Tie the two sides of a ride's seat frame together at the front, below the seat.

The sides are mirror images in 33.7 mm stainless tube, leaning outward 16° as they rise. At the tie their axes are 500 mm apart. The joint lies 10 mm into a bend of 100 mm radius, where each side tube already climbs 5.7° toward the front, measured in its leaning plane. The tie is level and square to the ride's middle plane, and is welded at both ends. The seat frame is bolted down on a pedestal, whose own 33.7 mm cross tube lies straight under the tie, 0.5 mm clear of it.

An armrest sits 71 mm outside its lower rail. With 1 kN on it, the side wants to fold outward; assume this tie may have to resist that alone. Riders' legs hang in front, and the public sees it. Build rate: 20 a year.

The armrest load bends this tie by 1 kN x 71 mm = 71 N m. A 33.7 x 2 mm tube has a section modulus of 1.49 cm³, so the stress is 48 MPa, comfortable for 304 even with welded ends. A thinner tube would save little and make an uneven joint, so I match the sides.

It is straight stock, sawn and notched. Each end has a 34 mm saddle. Its host leans outward as it climbs, so the saddle is cut 1.6° out of square, with the tie longer along its front. Both are cut without turning the tube between them, so that they line up.

The host is already curving at the joint, and a straight saddle doesn't follow a curve. I set each saddle back 0.4 mm, so that it clears the bend and doesn't hold the sides apart. The saddle's gap then runs from about 0.1 mm near the top to 1.2 mm lower down, which TIG welding closes with filler rod. The saddles reach 9 mm round the side tubes, so the tie can't drop in between fixed sides: seat it on one side, then bring the other up to it endways. The pedestal's tube leaves no room for a weld bead under the tie. Grind the welds flush there, on this frame and on the pedestal, before the two are bolted together. The blank is about 485 mm long.

The part in CadQuery (millimetres):

```python
"""Cradle front tube, drawn upside down: x runs along it from the axis of the rider's left side tube, y to the rear along that tube, and z down."""

import math
import cadquery as cq

TUBE_D, TUBE_WALL, NOTCH_PLAY = 33.7, 2, 0.3
PED_X = 250
CRADLE_TILT, CRADLE_FRONT, CRADLE_BEND = 16, -228, 100  # the bender needs a straight between the two bends
CRADLE_CROSS = -138
SHORT_OF = 7  # how far from its host's axis a notched tube ends, so that the notch has no knife edge
EASE = 0.4  # room for a host's bend


def sin(degrees):
    return math.sin(math.radians(degrees))


def cos(degrees):
    return math.cos(math.radians(degrees))


BEND_INTO = CRADLE_FRONT + CRADLE_BEND - CRADLE_CROSS  # the front cross tube meets the side a little way into its bend
BEND_ANGLE = math.degrees(math.asin(BEND_INTO / CRADLE_BEND))
CROSS_X = PED_X + CRADLE_BEND * (1 - cos(BEND_ANGLE)) * sin(CRADLE_TILT)
SPAN = 2 * (CROSS_X - EASE)  # between the axes of the two notches
LEAN = sin(BEND_ANGLE) * sin(CRADLE_TILT)  # of the side tubes towards each other, per unit of length

tube = (
    cq.Workplane("YZ", origin=(SHORT_OF, 0, 0))
    .circle(TUBE_D / 2)
    .circle(TUBE_D / 2 - TUBE_WALL)
    .extrude(SPAN - 2 * SHORT_OF)
)
for x, lean in ((0, LEAN), (SPAN, -LEAN)):
    host = cq.Plane(origin=(x, 0, 0), xDir=(0, 0, 1), normal=(lean, math.sqrt(1 - lean ** 2), 0))
    tube = tube.cut(cq.Workplane(host).circle((TUBE_D + NOTCH_PLAY) / 2).extrude(1.5 * TUBE_D, both=True))

result = tube
```
